Design the body of a small gear drive that slides into an 80 mm bore, 60 mm deep, and bolts to the face round it with four M5 on a 90 mm circle; before clamping it must shift 0.2 mm sideways to set a gear mesh, pushed by a screw 36 mm in from that face. It holds a strain wave set, with a fixed ring of 60 × 6.5 mm (twelve M3 on 54 mm) and a turning cup 43 mm across and 21.4 mm deep, and behind that a motor adapter with a 60 mm spigot, 2 mm long (four M4 on 69 mm). Between the cup and the output pinion a plate is clamped, 33 mm across and 1 mm thick, which keeps the rear bearing on its journal with 0.1 mm of play. The output pinion has a 30 mm journal for two 30 × 42 × 7 mm bearings and teeth 78 mm across that begin 44 mm inside the face; it peaks at 33 N m on a 37.5 mm pitch radius, the room is greased, and 3,000 are built a year.

Everything here must share one axis: ring, cup, both bearings and the motor. A single turned piece of 6061 gives that, with stepped bores.

The nose is 79.6 mm across, which gives the 0.2 mm of shift all round. The 100 mm flange is 13 mm thick and hides the fixed ring in a 60 mm bore that the motor adapter also uses. The cup turns in a 46 mm bore.

The bearings sit 13 mm apart, and the teeth overhang the front one by 12.5 mm. A tooth load of 33 / 0.0375 / cos 20° = 940 N becomes 940 × 25.5 / 13 = 1.8 kN at the front bearing, against its 4.5 kN rating.

The two seats differ on purpose. The pinion comes in with its front bearing already on, and its teeth hide the outer ring from any press tool. That seat slides, at 42.012 mm. The rear seat is a press fit, at 41.98 mm. A small threaded port in the flange's edge lets grease in.

The part in CadQuery (millimetres):

```python
"""J4 housing: the body of the gear drive. z runs into the 80 mm bore, and the face round that bore lies at z = 176."""

import cadquery as cq

LEAD_IN = 0.4
TIGHT = 0.02
SLIP = 0.012  # an H7 bearing seat, into which the outer ring is pushed by hand
PITCH = {3: 0.5, 4: 0.7, 5: 0.8, 6: 1, 8: 1.25, 10: 1.5, 16: 2}
CLEAR = {3: 3.4, 4: 4.5, 5: 5.5, 6: 6.6, 8: 9, 10: 11, 16: 18}


def tapped(spots, size, depth):
    """Threaded holes with their core drillings, along the normal of the workplane."""
    core = size - PITCH[size]
    thread = spots.circle(size / 2).extrude(depth)
    return thread.union(spots.circle(core / 2).extrude(depth + 2 * PITCH[size]))


def grease_port(seat, depth, size=10):
    """A spot face, the thread for a plug, and the drilling to the gear room."""
    spot_face = seat.circle((size + 6) / 2).extrude(-4)
    grease_way = seat.circle((size - PITCH[size]) / 2).extrude(depth)
    return tapped(seat, size, size + 2).union(grease_way).union(spot_face)


J4_SEAT = 176
J4_BORE = 80
J4_DRIVE_CIRCLE = 90
J4_SHIFT = 0.2
SPLINE_D = 60
SPLINE_CIRCLE = 54
CUP_D = 43
CUP_DEEP = 21.4

J4_HOUSING_AT = 163
J4_SPLINE_AT = 175.5
J4_NOSE = 218
J4_CUP_AT = J4_SPLINE_AT + CUP_DEEP
PINION_BEARING = (30, 42, 7)
END_PLATE, END_FLOAT = 1, 0.1
J4_JOURNAL_AT = J4_CUP_AT + END_PLATE
J4_REAR_BEARING_AT = J4_JOURNAL_AT + END_FLOAT
ADAPTER_CIRCLE = 69
ADAPTER_TURN = 20
J4_PORT = (-48.5, 0, 169.5)

flange_r = 100 / 2
nose_r = J4_BORE / 2 - J4_SHIFT
spline_r = SPLINE_D / 2
cup_r = (CUP_D + 3) / 2
rear_seat_r = (PINION_BEARING[1] - TIGHT) / 2
shoulder_r = 38 / 2
front_seat_r = (PINION_BEARING[1] + SLIP) / 2
rear_shoulder = J4_REAR_BEARING_AT + 7
front_shoulder = J4_NOSE - 7

# Half section (radius, level), with the outer corners chamfered
outside = [
    (flange_r - LEAD_IN, J4_HOUSING_AT),
    (flange_r, J4_HOUSING_AT + LEAD_IN),
    (flange_r, J4_SEAT - LEAD_IN),
    (flange_r - LEAD_IN, J4_SEAT),
    (nose_r, J4_SEAT),
    (nose_r, J4_NOSE - LEAD_IN),
    (nose_r - LEAD_IN, J4_NOSE),
]
inside = [
    (spline_r + LEAD_IN, J4_HOUSING_AT),
    (spline_r, J4_HOUSING_AT + LEAD_IN),
    (spline_r, J4_SPLINE_AT),
    (cup_r + LEAD_IN, J4_SPLINE_AT),
    (cup_r, J4_SPLINE_AT + LEAD_IN),
    (cup_r, J4_JOURNAL_AT),
    (rear_seat_r + LEAD_IN, J4_JOURNAL_AT),
    (rear_seat_r, J4_JOURNAL_AT + LEAD_IN),
    (rear_seat_r, rear_shoulder),
    (shoulder_r + LEAD_IN, rear_shoulder),
    (shoulder_r, rear_shoulder + LEAD_IN),
    (shoulder_r, front_shoulder - LEAD_IN),
    (shoulder_r + LEAD_IN, front_shoulder),
    (front_seat_r, front_shoulder),
    (front_seat_r, J4_NOSE - LEAD_IN),
    (front_seat_r + LEAD_IN, J4_NOSE),
]
housing = cq.Workplane("XZ").polyline(outside + inside[::-1]).close().revolve(360, (0, 0), (0, 1))

back = cq.Workplane("XY", origin=(0, 0, J4_HOUSING_AT))
spline_face = cq.Workplane("XY", origin=(0, 0, J4_SPLINE_AT))

flange_screws = back.polarArray(J4_DRIVE_CIRCLE / 2, 45, 360, 4).circle(CLEAR[5] / 2).extrude(14)
adapter_screws = tapped(back.polarArray(ADAPTER_CIRCLE / 2, ADAPTER_TURN, 360, 4), 4, 8)
circular_spline_screws = tapped(spline_face.polarArray(SPLINE_CIRCLE / 2, 0, 360, 12), 3, 7)
port = grease_port(cq.Workplane("YZ", origin=J4_PORT), 20, 6)

result = housing.cut(flange_screws).cut(adapter_screws).cut(circular_spline_screws).cut(port)
```
